A survey camera looks straight down through the foam belly of an aircraft. Design the frame that holds its window.

Heights count downward from the front of the lens barrel, on the lens's axis. The window is a glass disc, 40 mm across and 2 mm thick. The foam has a round hole from below, 46 mm wide at height 0 and widening by 1.5° a side. At height 0 it ends in a shoulder round a 40 mm hole, through which the barrel comes. The belly's skin is curved and crosses the hole 11 to 15 mm down.

The lens sees 75° from corner to corner, from a point about 2 mm above the datum. Nothing may show in the picture or touch the lens. The aircraft lands by sliding on this belly, so nothing may stick out and the glass should sit well back from the ground. 300 a year.

Sliding landings settle the height of the glass. It rests on a ledge 5 mm below the lens, which leaves 3 mm of air above it and at least 6 mm from glass to ground.

The seat is 40.6 mm wide, so the disc drops in from above with room for glue, and a small bevel at the top leads it in. The ledge is open to 37 mm, so the glass overlaps it by 1.5 mm all round. Any push from below lifts the glass off its ledge, so the bond must be continuous.

Below the ledge the opening widens in steps to 39.5 and 42 mm. At the skin, up to 17 mm from the lens's viewpoint, the picture's corner is 13 mm off the axis and the edge is 21 mm off.

The outside matches the tapered hole, and the lower face follows the belly, so it ends flush. That curved face is why I sinter it from PA12.

The model, in FreeCAD:

```python
"""Port ring. The z axis is the lens's axis and points up; the front of the lens barrel, height 0, is at z = -36."""

import math
import FreeCAD as App
import Part
from FreeCAD import Vector

POD_LENGTH = 500
POD_HALF_WIDTH, POD_WIDEST_AT, POD_SIDE_CURVE = 102, 195, 1.7
POD_HALF_DEPTH, POD_DEEPEST_AT, POD_KEEL_CURVE = 52, 122, 2
POD_FULLNESS = 2.05
TAIL_RADIUS = 29.5
DRAFT = 1.5
LENS_X = -15
LENS_STATION = 205
PORT_D = 47
PORT_TOP = -36
WINDOW_D = 40
WINDOW_SEAT = -41
PORT_STEPS = [(37, WINDOW_SEAT), (39.5, -43.5), (42, -46)]  # diameter, from z down


def sin(degrees):
    return math.sin(math.radians(degrees))


def cos(degrees):
    return math.cos(math.radians(degrees))


def tan(degrees):
    return math.tan(math.radians(degrees))


def spot(x, station, z=0):
    return Vector(x, -station, z)


DOWN = Vector(0, 0, -1)


def oval(fullness, count=24):
    """Points round a unit superellipse, from its top; 2 is a circle, more is squarer."""
    points = []
    for k in range(count):
        across, up = -sin(360 * k / count), cos(360 * k / count)
        reach = (abs(across) ** fullness + abs(up) ** fullness) ** (-1 / fullness)
        points.append((across * reach, up * reach))
    return points


def ring(points):
    curve = Part.BSplineCurve()
    curve.interpolate(Points=points, PeriodicFlag=True, Parameters=[float(k) for k in range(len(points) + 1)])
    return Part.Wire([curve.toShape()])


def pod_size(station):
    """Half width and half depth."""
    def size(most, at, curve):
        if station < at:
            return most * math.sqrt(1 - (1 - station / at) ** 2)
        return most - (most - TAIL_RADIUS) * ((station - at) / (POD_LENGTH - at)) ** curve
    return size(POD_HALF_WIDTH, POD_WIDEST_AT, POD_SIDE_CURVE), size(POD_HALF_DEPTH, POD_DEEPEST_AT, POD_KEEL_CURVE)


def pod():
    stations = [POD_WIDEST_AT * (1 - cos(angle)) for angle in range(2, 91, 8)]
    stations += [POD_WIDEST_AT + (POD_LENGTH - POD_WIDEST_AT) * k / 10 for k in range(1, 11)]
    rings = [ring([spot(a * pod_size(s)[0], s, b * pod_size(s)[1]) for a, b in oval(POD_FULLNESS)]) for s in stations]
    return Part.makeLoft(rings, True, False, False, 8)


def peg(d, z0, z1, draft=DRAFT):
    """A round core, d across at z0, that widens toward z1, below it."""
    return Part.makeCone(d / 2, d / 2 + (z0 - z1) * tan(draft), z0 - z1, Vector(0, 0, z0), DOWN)


CLEAR = POD_HALF_DEPTH + 6  # above and below all foam

port = peg(PORT_D - 1, PORT_TOP, -CLEAR)
top = Vector(0, 0, PORT_TOP)
port = port.cut(Part.makeCylinder(WINDOW_D / 2 + 0.3, PORT_TOP - WINDOW_SEAT, top, DOWN))
port = port.cut(Part.makeCone(WINDOW_D / 2 + 0.8, WINDOW_D / 2 + 0.3, 0.5, top, DOWN))
for d, z in PORT_STEPS:
    port = port.cut(Part.makeCylinder(d / 2, CLEAR, Vector(0, 0, z), DOWN))
port = port.common(pod().translated(spot(-LENS_X, -LENS_STATION)))  # flush with the belly

result = port.removeSplitter()
Part.show(result)
```
